Design the spindle of a 40 mm fan that runs at about 13,000 rpm for five years. Heights are from the fan's outlet face.

Two ball bearings, 3 mm in bore, sit at 2.2 to 5.2 and 14 to 17. A spring between the upper one and the rotor pushes with about 3 N, and has to be able to shift the inner rings to take out their play. A DIN 6799 clip, size 1.9 and 0.5 thick, bears on the lower bearing's outer end at 2.2 and keeps the rotor in.

The rotor's brass bushing, bored to 2.95, is pressed on from 22.0 to 25.8, and nothing may stand out above it. At the outlet, a label closes the recess at height 0, and the spindle must not touch it. Yearly need: 100,000.

The inner rings must slide on the spindle, yet the rotor must not shake, so the diameter matters most: 2.99 mm, 0.01 under the bearings' bore. The same diameter is 0.04 tight in the bushing, so the whole length is ground in one pass, with no steps.

I use stainless steel 420, turned, hardened and then ground. Hardness keeps the sliding fits from wearing, and there is no plating to upset the size.

It runs from 0.6 to 25.8, 25.2 mm long. The top ends flush with the bushing. The groove for the clip is 1.9 mm in diameter and 0.55 wide, starting at 1.7, so the clip lies against the bearing. Below it 0.85 mm of full diameter remains to back the clip, and the end still clears the label by 0.6. Both ends have 0.25 mm chamfers, which lead the spindle into the bushing and the bearings.

The part in CadQuery (millimetres):

```python
"""Shaft."""

import cadquery as cq

TUBE_Z = (2.2, 18)
BEARING_BORE = 3
BEARING_Z = (TUBE_Z[0], 14)
SHAFT_D, SHAFT_Z, CLIP_D, CLIP_T = BEARING_BORE - 0.01, 0.6, 1.9, 0.5  # the spring slides the inner rings; groove to DIN 6799
ROTOR_Z = 22.5
BUSH_H = 3.3
SHAFT_TOP = ROTOR_Z + BUSH_H


def make_ring(outer, bore, height, z=0):
    return cq.Workplane("XY", origin=(0, 0, z)).circle(outer / 2).circle(bore / 2).extrude(height)


shaft = (
    cq.Workplane("XY", origin=(0, 0, SHAFT_Z))
    .circle(SHAFT_D / 2)
    .extrude(SHAFT_TOP - SHAFT_Z)
    .edges("%CIRCLE")
    .chamfer(0.25)
    .cut(make_ring(SHAFT_D + 1, CLIP_D, CLIP_T + 0.05, BEARING_Z[0] - CLIP_T))
)

result = shaft
```
